Needed: 100,000 housings a year for a switch's latching wheel. Datum: the front cup's rear edge, rearward positive.

- Wheel: hub 14.4 mm across, from −1.3 to 4.7 mm; star to radius 8 mm, from 4.7 to 10.7 mm. Between 2.2 and 4.7 mm it has two opposite stop lugs, right and left at mid-travel, 38 degrees wide, to radii 8.9 and 9.5 mm. It turns 60 degrees and must stop there against 3 N m. It may not fall out forward.
- Two sliders, above and below, 19 mm wide and 5.9 mm thick. Each is pushed inward by two springs 5 mm across, 6.4 mm apart, seated 16.7 mm from the axis; 13.5 N each.
- Lid from 10.9 to 12.7 mm.
- Cup: 4.8 mm sockets, 6.3 mm deep, 15.3 mm left and right, for 2.2 mm screws reaching 0.7 mm. Tie screws on the same axes come from behind, to 6 mm.
- The locking ring, radius 11.8 mm, ends at −4.4 mm and must be kept there; a fixed barrel, 20 mm across, reaches through it to −1.8 mm.
- The ring's latch spring, 3.6 mm across, lies crosswise 13.9 mm below the axis, centred at −7.3 mm; seen from the front it runs from 4.5 mm left to 7.5 mm right. It may not slip out rearward.

The stops decide the material. Two pockets, each 98 degrees wide, let the 38 degree lugs turn 60. At 3 N m their ends see about 39 MPa if both lugs share, which suits glass-filled polyamide. The floor left in front of the pockets is 1.1 mm thick and keeps the wheel in.

The drum is 38 mm across with 1.6 mm walls. Inside, 1.4 mm walls guide the sliders with 0.15 mm a side, and open pockets hold the springs, so wheel, sliders and springs all drop in from the rear.

Forward, a collar with a 21 mm bore for the barrel ends 0.2 mm behind the locking ring and keeps it in place. Two 4.6 mm spigots fill the cup's sockets and carry the torque, so the screws only clamp. Two ears run through the lid's thickness and give the tie screws 6.7 mm of thread. All pilot holes are 1.8 mm, moulded along the axis, and no slide is needed.

CAD program (CadQuery, mm):

```python
"""Detent housing."""

from math import cos, radians, sin, tan
import cadquery as cq

STEP = 60  # from position 0 to position 1
DRAFT = 0.6
PLAY = 0.15  # a side, between mouldings that run in each other
RING_AT = -20
HOUSING_AT = -12.7
LID_AT = -1.8
LUG_R = 10
DRUM_R = 19
DRUM_WALL = 1.6
SCREW_X = 15.3
SPIGOT_D = 4.6
SPIGOT_L = 6.3
PILOT_D = 1.8
PILOT_L = 8.5
RING_REAR = 2.9
RING_R = 11.8
LATCH_Y = -13.9
HOUSING_L, HOUSING_BAND, CHAMBER_AT, STOP_T = LID_AT - HOUSING_AT, 1.8, 4.7, 2.5
CHAMBER_L = HOUSING_L - CHAMBER_AT
WEB_AT = 0.9  # a web in front of the stop lugs keeps the wheel in when the housing is off the barrel
EAR_W, EAR_X = 9.2, 12.7
WHEEL_HUB_R = 7.2
STOPS, STOP_ANGLE = ((90, 8.9), (270, 9.5)), 38  # place and reach; the longer lug lets the wheel in one way only
SLIDER_W = 19
DETENT_X, DETENT_SEAT, DETENT_POCKET = 3.2, 16.7, 1.5
DETENT_SPRING_D = 5
LATCH_SPRING_D = 3.6


def level(z):
    return cq.Workplane("XY", origin=(0, 0, z))


def polar(r, angle):
    return (-r * sin(radians(angle)), r * cos(radians(angle)))


def wedge(start, end, r=30):
    """The sector between two angles, with its outer corners at radius r."""
    return [(0, 0), *[polar(r, a) for a in (start, (start + end) / 2, end)]]


def ears(play):
    """The two ears of the detent housing, which carry the tie screws through its lid."""
    stems = level(HOUSING_L).rarray(2 * (EAR_X - play) + 8, 1, 2, 1).rect(8, SPIGOT_D + 2 * play).extrude(-LID_AT)
    heads = (
        level(HOUSING_L)
        .rarray(2 * (DRUM_R - DRUM_WALL - 0.5 - play) + 4, 1, 2, 1)
        .rect(4, EAR_W + 2 * play)
        .extrude(-LID_AT)
    )
    return stems.union(heads)


inside, floor = DRUM_R - DRUM_WALL, CHAMBER_AT - STOP_T
collar = RING_AT + RING_REAR + 0.2 - HOUSING_AT  # its end keeps the locking ring in the cup

section = (
    cq.Sketch()
    .polygon([
        (DRUM_R - 0.05, 0), (DRUM_R, HOUSING_BAND), (DRUM_R - 0.1, HOUSING_L), (inside + 0.1, HOUSING_L), (inside, CHAMBER_AT),
        (WHEEL_HUB_R + PLAY + 0.04, CHAMBER_AT), (WHEEL_HUB_R + PLAY, WEB_AT), (LUG_R + 0.5, WEB_AT), (LUG_R + 0.6, collar),
        (RING_R + 0.2, collar), (RING_R + 0.3, floor), (inside - 0.1, floor), (inside, 0), (DRUM_R - 0.05, 0),
    ])
    .vertices(
        cq.NearestToPointSelector((LUG_R + 0.5, WEB_AT, 0))
        + cq.NearestToPointSelector((RING_R + 0.3, floor, 0))
        + cq.NearestToPointSelector((inside - 0.1, floor, 0))
    )
    .fillet(0.3)
)
housing = cq.Workplane("XZ").placeSketch(section).revolve(360, (0, 0, 0), (0, 1, 0))

# slider guides, spring seats and screw bosses
guides = level(CHAMBER_AT).rarray(SLIDER_W + 2 * PLAY + 1.4, 1, 2, 1).rect(1.4, 2 * DRUM_R).extrude(CHAMBER_L, taper=DRAFT)
seats = (
    level(CHAMBER_AT)
    .rarray(1, 2 * (DETENT_SEAT - DETENT_POCKET) + 4, 1, 2)
    .rect(SLIDER_W + 1, 4)
    .extrude(CHAMBER_L, taper=DRAFT)
)
bosses = level(CHAMBER_AT).rarray(2 * EAR_X + 6, 1, 2, 1).rect(6, SPIGOT_D + 0.2).extrude(CHAMBER_L, taper=DRAFT)
pads = level(CHAMBER_AT).rarray(2 * inside + 1, 1, 2, 1).rect(2, EAR_W + 0.2).extrude(CHAMBER_L, taper=DRAFT)
housing = housing.union(
    guides.union(seats).union(bosses).union(pads)
    .intersect(level(CHAMBER_AT).circle(DRUM_R - 0.8).extrude(CHAMBER_L))
)

# a pocket for each spring, widest at its open end
spread = 2 * CHAMBER_L * tan(radians(DRAFT))
housing = housing.cut(
    level(HOUSING_L)
    .rarray(2 * DETENT_X, 1, 2, 1)
    .rect(DETENT_SPRING_D + 0.2 + spread, 2 * DETENT_SEAT + spread)
    .extrude(-CHAMBER_L, taper=DRAFT)
)

housing = housing.union(ears(-0.1).intersect(level(HOUSING_L).circle(DRUM_R - 0.1).extrude(-LID_AT)))

# spigots into the cup
housing = housing.union(
    level(floor).rarray(2 * SCREW_X, 1, 2, 1).circle(SPIGOT_D / 2).extrude(-SPIGOT_L - floor, taper=DRAFT)
)

# keeps the latch spring in its place
keeper_l = RING_AT + LATCH_SPRING_D / 2 + 0.3 - HOUSING_AT - floor
housing = housing.union(
    level(floor).center(-4, LATCH_Y).rect(1.4, 5).extrude(keeper_l, taper=DRAFT)
    .cut(level(floor).circle(RING_R + 0.1).extrude(keeper_l, taper=-DRAFT))
)

for middle, reach in STOPS:  # the ends of two pockets stop the wheel at 0 and 1
    housing = housing.cut(
        level(CHAMBER_AT)
        .polyline(wedge(middle - (STEP + STOP_ANGLE) / 2, middle + (STEP + STOP_ANGLE) / 2))
        .close()
        .extrude(-STOP_T - 0.2)
        .intersect(level(CHAMBER_AT).circle(reach + PLAY).extrude(-STOP_T - 0.2))
    )

for z, depth in ((-SPIGOT_L, PILOT_L), (-HOUSING_AT, -PILOT_L)):  # pilot holes for coupling and tie screws
    housing = housing.cut(
        level(z).rarray(2 * SCREW_X, 1, 2, 1).circle(PILOT_D / 2 + 0.04).extrude(depth, taper=DRAFT)
    )

result = housing
```
